Our toy airliner drives on two rear wheels, and its front needs something to stand on. This part does that, and also draws the nose profile on the centre line. There is no budget for a bought wheel.

With x forward from the axle and z up from the floor: the deck is a level 3 mm board with its underside at z = 43.75 and its front edge at x = 150.5. From x = 145 forward it has a 3.2 mm slit on the centre line, and your part slides on from the front. A battery holder fills x = 75 to 127 above z = 30, and its cells come out downward. The tray allows x = 180 at most.

Floor contact belongs near x = 115. Loads there: 39 N up from a leaning hand, 25 N backward from a sill at z = 6, and 5 N sideways. It must ride over 2 mm floor edges. Make 300 a year.

Sliding is cheaper than rolling, so I end the plate in a ski and cut the whole profile by laser from 3 mm MDF, to match the deck's slit.

The ski is 26 mm long. Its front 15 mm rises at 15 degrees, enough for edges of 3 mm. It is low, so cells still come out above it. The leg is 12 mm wide measured level, with parallel edges down to the ski. A sill gives 25 × 24 = 600 N·mm over 67 mm³, or 9 MPa; a leaning hand gives about 15 MPa. Thin MDF breaks at some 20 MPa or more. Large radii ease the knees.

A slit 14.5 mm deep, open to the rear, takes the deck. A push backward then bears root on root. Sideways, the plate depends on the glue in this lap, which should be tested. The bare sole will wear slowly.

CAD program (build123d, mm):

```python
"""Nose plate. Its leg ends in the ski on which the nose slides.

Drawn flat: X points forward from the axle, Y is the brief's z, up from the floor, and Z runs through the board.
"""

import math
from build123d import *

sheet = 3
slot_play = 0.2  # takes up the scatter of board and laser, and leaves room for white glue
lead_in = 0.5  # at the slit's mouth
wheel_r = 32.5
case_h = 22.5
axle_z = wheel_r
deck_z = axle_z + case_h / 2  # the deck lies on the gearbox
chin_z = 33.5
chin = [(140, chin_z), (151.5, 42.5)]
nose_tip, nose_r = (151.5, 59.5), 36
screen_foot = (132, 67.5)
screen_r = 18
chin_radii = (15, 8)
tip_r = 4
nose_ahead = 7
nose_plate_rear = (130.5, 76)
toe_x = 136
toe_len, toe_angle = 15, 15  # rides over edges of 3 mm
heel_x, heel_h = 110, 6
instep = (125.5, 10)  # the leg keeps its width down to the ski
ski_radii = (6, 2.5, 2.5, 25, 3)  # instep, heel above and below, sole, toe
leg_w, knee_r = 12, 10
lap_x = 145  # where its slit and the deck's meet
edge_r = 2  # on corners that hands meet


def corner(sketch, point):
    return sketch.vertices().sort_by_distance((*point, 0))[0]


def both_sides(half):
    """The corners of an outline that is symmetric about X."""
    return half + [(x, -y) for x, y in reversed(half) if y]


def slit(depth):
    """Half of a cross lap, from its root at the origin to its flared mouth at +X."""
    half = (sheet + slot_play) / 2
    with BuildSketch() as cut:
        Polygon(*both_sides([(depth + lead_in, half + 2 * lead_in), (depth - lead_in, half), (0, half)]), align=None)
    return cut.sketch


rear = nose_plate_rear[0]
chin_low, chin_high, tip, foot = [(x + nose_ahead, z) for x, z in (*chin, nose_tip, screen_foot)]
slope = (chin_high[1] - chin_low[1]) / (chin_high[0] - chin_low[0])
knee = (rear + leg_w, chin_low[1] - slope * (chin_low[0] - rear - leg_w))
toe = (toe_x, toe_len * math.tan(math.radians(toe_angle)))
behind_knee = (rear, knee[1])
ski = [instep, (heel_x, heel_h), (heel_x, 0), (toe_x - toe_len, 0), toe]
with BuildPart() as nose:
    with BuildSketch() as plate:
        with BuildLine():
            Polyline(nose_plate_rear, behind_knee, *ski, knee, chin_high, tip)
            RadiusArc(tip, foot, -nose_r)
            RadiusArc(foot, nose_plate_rear, -2 * screen_r)
        make_face()
        for point, r in zip((behind_knee, *ski, knee, chin_high, tip, nose_plate_rear), (knee_r, *ski_radii, knee_r, chin_radii[1], tip_r, edge_r / 2)):
            fillet(corner(plate, point), r)
        with Locations((lap_x, deck_z + sheet / 2)):
            add(slit(lap_x - rear), rotation=180, mode=Mode.SUBTRACT)
    extrude(amount=sheet)

result = nose.part
```
